Body shell for a 38 g toy quadcopter with a scorpion theme, 200,000 a year. It hides the electronics, survives crashes and comes off by hand without tools. Every gram costs flight time.

Datum: central axis at floor level, y to the tail, z up, in mm.
- Four arms, 3 square, run out along the diagonals at z 32. They are bare from radius 21 to 48, and are all there is to hold on to.
- Plugs on the board stand to z 42.6 at (±12, ±3) and (±7, ±12). Their leads loop 2 higher and out to 16 from the axis.
- A battery socket's seat reaches y 33.3, 5 to each side, up to z 38.3.
- The battery slides out rearward below z 26.
- Propellers, 56 in diameter, turn at (±47.5, ±47.5) above z 36. The shell must lift off with them fitted.
- Two status lamps near (±11, -7) must show through.
- Total height is limited to 60.

Low weight and crash survival both point to thin sheet that dents and springs back. I vacuum form PVC to a 0.3 mm wall over a raised tool, with 3° of draft on the arched sides, and trim the rim at z 27, above the battery's path.

The arms hold it. At each one a keyhole is routed up from the rim. Its 4.4 mm head clears the 4.24 mm diagonal of the square arm. The slit below is 2.4 mm, so the sheet must spring open 0.3 mm a side to pass. A flared mouth leads the arm in, and shoulders sloping at 50° let it out again when the shell is pulled. No screw or post is needed.

The theme is formed into the sheet: horns at the nose, overlapping plates along the back, a raised knob on the tail. The steps also stiffen it. The horns are cut back to stay about 1.5 mm outside the propeller discs in plan. Two teardrop blisters, left unprinted, are the eyes and show the status lamps. The top is at about z 50.

The model, in build123d:

```python
"""Canopy."""

import functools
import math
from bisect import bisect
from itertools import accumulate
from build123d import *

ARMS = {"front right": 225, "front left": 315, "rear left": 45, "rear right": 135}
BOOM_Z = 32
RIM_Z, SKIRT_Z, CANOPY_T, CANOPY_DRAFT = 27, 24, 0.3, 3
HEAD = [(-37, -15, 15, 45, 6), (-29, -16, 16, 47.5, 5.5), (-21, -17.8, 17.8, 49, 4.6), (-13, -20.4, 20.4, 49.6, 3.8),
        (-5, -20.9, 20.9, 49.6, 3.5), (3, -19.6, 19.6, 48.8, 3.3)]
HORN = [(-36, 12.5, 23.2, 34.6, 4.5), (-30, 11.5, 23.8, 37.4, 4), (-24, 11, 24.2, 40, 3.5), (-18, 10.5, 24.3, 42.2, 3.3),
        (-12, 10, 24, 43.4, 3.3), (-6, 9.5, 22.9, 43.4, 3.3), (1, 9, 20.2, 41, 3)]
CHEEK = [(-30, 20, 22.8, 31, 2.4), (-26.5, 19, 25, 36, 2.8), (-22, 18.5, 25.8, 39.4, 3), (-17, 18.3, 25.8, 42, 3),
         (-12, 18.3, 24.9, 42.6, 2.7), (-8.5, 18.3, 23.5, 40.3, 2.4), (-6, 18.5, 21.5, 34, 2.2)]
BROW = [(-28, 12.4, 16, 35.4, 3), (-24, 12.6, 17, 39.9, 3), (-19, 13, 17.9, 43.7, 3), (-15, 13.2, 18.5, 46.3, 3), (-11, 13, 18.8, 46.9, 3), (-7, 12.8, 18.2, 45.6, 3)]
BACK = [(-7, 21.9, 50.3, 3.4), (1, 21.2, 50, 3.2), (4.5, 20.7, 49.3, 3.1),
        (5.3, 20.6, 48.2, 3), (6.3, 20.4, 48.4, 3), (13.5, 19.3, 46.4, 3),
        (14.3, 19.1, 45.4, 2.9), (15.3, 18.8, 45.6, 2.9), (17.5, 17.8, 44.7, 2.7), (21, 14.6, 43.6, 2.7),
        (21.8, 14.2, 42.4, 2.7), (22.8, 13.8, 42.7, 2.8), (25, 13.3, 42.3, 2.9), (28, 12.5, 41.7, 3),
        (28.8, 12.2, 40.6, 2.8), (29.8, 12, 41.1, 2.9), (34.5, 10.8, 41, 3),
        (35.3, 10.5, 40.1, 2.8), (36.3, 10.3, 40.7, 2.9), (40, 9.3, 41.1, 3),
        (40.8, 9, 40.4, 2.8), (42, 8.7, 40.9, 2.9), (44, 8.1, 41.2, 2.9), (46.5, 7.4, 41.1, 2.9), (48.5, 6.8, 40.6, 2.9), (50.2, 6.2, 39.8, 3), (52.5, 5.5, 37.5, 3.4)]
FLANK, FLANK_LEAN = [(30, 20), (12.3, 22.6), (4.2, 53)], 4  # the plates die out in the tail's flat sides; x and y at the rim
KNOB_AT, KNOB_R, KNOB_FRONT, KNOB_BACK = (0, 46.8, 38.6), 4.3, 5.6, 3.6  # the sting at the tail's end
NOSE_PLAN = [(0, -35.6), (13.7, -30.2), (20.2, -34.5), (24.6, -29.2), (28, -22)]
NOSE_R, NOSE_LEAN, NOSE_EDGE_R, BROW_R = 1.6, 4, 1.1, 1.8
FACE_TIP, FACE_RISE, FACE_FALL = (-34.4, 37.6), 0.76, 0.42  # y and z of the nose; slopes of its two facets along y and x
WINDOW, WINDOW_R, WINDOW_DEPTH, WINDOW_BEVEL = [(1.6, -32.4), (12.1, -28.1), (13.4, -15.8), (1.6, -21.6)], 0.9, 0.9, 0.6
CHEVRON_Y, CHEVRON_Z, CHEVRON_SWEEP, CHEVRON_LEAN = 0, 50, 10, 8
TAIL_END, TAIL_LEAN = 51.5, 4
EYE_AT, EYE_R, EYE_FRONT, EYE_BACK = (11.4, -7, 47.8), 2.5, 6.4, 3.4  # formed blisters, which the print leaves clear for the status lamps
KEYHOLE_D, KEYHOLE_SLIT, KEYHOLE_SHOULDER = 4.4, 2.4, 50  # the slit snaps over a boom, and its sloping shoulders let go again
KEYHOLE_MOUTH, KEYHOLE_FLARE = 4, 30  # its lead-in at the rim
KEYHOLE_FROM, KEYHOLE_TO = 20.5, 39


def tan(degrees):
    return math.tan(math.radians(degrees))


def arch(y, x0, x1, top, n):
    """A drafted arch across the canopy, closed along the skirt's foot."""
    x, half, high = (x0 + x1) / 2, (x1 - x0) / 2, top - SKIRT_Z
    lean = min(tan(CANOPY_DRAFT) * high, 0.5 * half)
    turns = [k * math.pi / 400 for k in range(401)]
    rise = [math.sin(t) ** (2 / n) if 0 < k < 400 else 0 for k, t in enumerate(turns)]
    fine = [Vector(x + (half - lean * r) * math.copysign(abs(math.cos(t)) ** (2 / n), math.cos(t)), y, SKIRT_Z + high * r) for t, r in zip(turns, rise)]
    run = [0, *accumulate(math.hypot((b.X - a.X) / half, (b.Z - a.Z) / high) for a, b in zip(fine, fine[1:]))]
    spots = [(bisect(run, s := run[-1] * k / 16) - 1, s) for k in range(1, 16)]
    points = [fine[0], *(fine[i] + (fine[i + 1] - fine[i]) * ((s - run[i]) / (run[i + 1] - run[i])) for i, s in spots), fine[-1]]
    return Wire([Edge.make_spline(points, parameters=list(range(17))), Edge.make_line(points[-1], points[0])])


def swell(rows, wall, ruled=False):
    """A body lofted through arches; with a wall, the room inside it."""
    arches = []
    for k, (y, x0, x1, top, n) in enumerate(rows):
        a, b = rows[max(k - 1, 0)], rows[min(k + 1, len(rows) - 1)]
        left, right, down = (wall * min(math.hypot(1, (b[i] - a[i]) / (b[0] - a[0])), 2) for i in (1, 2, 3))
        arches.append(arch(y + wall * ((k == 0) - (k == len(rows) - 1)), x0 + left, x1 - right, top - down, n))
    return Solid.make_loft(arches, ruled)


def window(wall):
    """The bevelled dent of the window panel on the +x side: a plan outline dropped onto two slanted planes."""
    sink, outlines = WINDOW_DEPTH + wall * math.hypot(1, FACE_RISE, FACE_FALL), []
    for grow, lift in ((wall / 2, -sink), (wall / 2 + 2 * WINDOW_BEVEL, 2 * WINDOW_DEPTH - sink)):
        with BuildSketch(mode=Mode.PRIVATE) as plan:
            Polygon(*WINDOW, align=None)
            fillet(plan.vertices(), WINDOW_R)
            if grow:
                offset(amount=grow)
        slant = Matrix([[1, 0, 0, 0], [0, 1, 0, 0], [-FACE_FALL, FACE_RISE, 1, FACE_TIP[1] - FACE_RISE * FACE_TIP[0] + lift], [0, 0, 0, 1]])
        outlines.append(plan.wire().transform_geometry(slant))
    return Solid.make_loft(outlines, True)


def blister(at, r, front, back, wall):
    """A teardrop that lies along y."""
    x, y, z = at
    spine = Axis((x, 0, z), (0, 1, 0))
    with BuildPart() as drop:
        with BuildSketch(Plane.XY.offset(z)):
            with BuildLine():
                nose = EllipticalCenterArc((x, y), r - wall, front - 2 * wall, start_angle=-90, arc_size=90)
                tail = EllipticalCenterArc((x, y), r - wall, back - wall, start_angle=0, arc_size=90)
                Line(tail @ 1, nose @ 0)
            make_face()
        revolve(axis=spine)
    return drop.part.solid().rotate(spine, 90)


def cut_to_nose(body, wall):
    """The body cut back to the nose's drafted skirt, with the new edge rounded."""
    with BuildPart() as trimmed:
        add(body)
        with BuildSketch(Plane.XY.offset(SKIRT_Z - 1)) as plan:
            right = [*NOSE_PLAN, (NOSE_PLAN[-1][0], TAIL_END)]
            Polygon(*right, *((-x, y) for x, y in right[:0:-1]), align=None)
            fillet(plan.vertices().filter_by_position(Axis.Y, NOSE_PLAN[0][1] - 1, NOSE_PLAN[-1][1] - 1), NOSE_R)
            if wall:
                offset(amount=-wall)
        extrude(amount=CHEVRON_Z, dir=(0, tan(NOSE_LEAN), 1), mode=Mode.INTERSECT)
        fillet(trimmed.edges(Select.NEW).filter_by_position(Axis.Z, RIM_Z, CHEVRON_Z), NOSE_EDGE_R - wall)
    return trimmed.part


@functools.cache
def canopy_form(wall):
    """The canopy as a solid down to the skirt's foot; with a wall, its inside, which is the forming tool."""
    with BuildPart() as head:
        add(swell(HEAD, wall))
        for side in (1, -1):
            facet = Plane((0, *FACE_TIP), z_dir=(side * FACE_FALL, -FACE_RISE, 1))
            split(bisect_by=facet.offset(-wall), keep=Keep.BOTTOM)
        facets = [face for face in head.faces().filter_by(GeomType.PLANE) if face.normal_at().Z > 0.5]
        fillet([edge for face in facets for edge in face.edges() if edge.center().Y > HEAD[0][0] + 1], BROW_R - wall)
    with BuildPart() as back:
        add(swell([(y, -half, half, top, n) for y, half, top, n in BACK], wall, ruled=True))
        split(bisect_by=Plane((0, TAIL_END, RIM_Z), z_dir=(0, 1, tan(TAIL_LEAN))).offset(-wall), keep=Keep.BOTTOM)
        with BuildSketch(Plane.XY.offset(CHEVRON_Z)):
            reach = 30
            ends = CHEVRON_Y + wall - reach * tan(CHEVRON_SWEEP)
            Polygon((0, CHEVRON_Y + wall), (-reach, ends), (-reach, -reach), (reach, -reach), (reach, ends), align=None)
        extrude(amount=reach, dir=(0, tan(CHEVRON_LEAN), 1), both=True, mode=Mode.SUBTRACT)
        for side in (1, -1):
            with BuildSketch(Plane.XY.offset(RIM_Z)):
                corners = [(side * (x - wall), y - wall) for x, y in (*FLANK, (FLANK[0][0], FLANK[-1][1]))]
                Polygon(*corners[::-side], align=None)
            extrude(amount=reach, dir=(-side * tan(FLANK_LEAN), -tan(FLANK_LEAN), 1), both=True, mode=Mode.SUBTRACT)
    with BuildPart() as form:
        add(cut_to_nose(head.part, wall))
        dent = window(wall)
        add([dent, dent.mirror(Plane.YZ)], mode=Mode.SUBTRACT)
        for body in (cut_to_nose(swell(HORN, wall), wall), swell(CHEEK, wall), swell(BROW, wall)):
            add([body, body.mirror(Plane.YZ)])
        add(back.part)
        add([blister((side * EYE_AT[0], *EYE_AT[1:]), EYE_R, EYE_FRONT, EYE_BACK, wall) for side in (1, -1)])
        add(blister(KNOB_AT, KNOB_R, KNOB_FRONT, KNOB_BACK, wall))
    return form.part


def keyhole_flank():
    """One side of a keyhole, across and up from the boom's axis: from its round head down the shoulder, the slit and the lead-in, to below the rim."""
    r, slit, rim = KEYHOLE_D / 2, KEYHOLE_SLIT / 2, RIM_Z - BOOM_Z
    x, z = r * math.sin(math.radians(KEYHOLE_SHOULDER)), -r * math.cos(math.radians(KEYHOLE_SHOULDER))
    return [(x, z), (slit, z - (x - slit) * tan(KEYHOLE_SHOULDER)), (slit, rim + (KEYHOLE_MOUTH / 2 - slit) / tan(KEYHOLE_FLARE)),
            (KEYHOLE_MOUTH / 2 + tan(KEYHOLE_FLARE), rim - 1)]


with BuildPart() as canopy:
    add(canopy_form(0))
    split(bisect_by=Plane.XY.offset(RIM_Z), keep=Keep.TOP)
    add(canopy_form(CANOPY_T), mode=Mode.SUBTRACT)
    for angle in ARMS.values():
        with BuildSketch(Plane.YZ.rotated((0, 0, angle)).offset(KEYHOLE_FROM)):
            with Locations((0, BOOM_Z)):
                Circle(KEYHOLE_D / 2)
                Polygon(*((-x, z) for x, z in keyhole_flank()), *keyhole_flank()[::-1], align=None)
        extrude(amount=KEYHOLE_TO - KEYHOLE_FROM, mode=Mode.SUBTRACT)

result = canopy.part
```
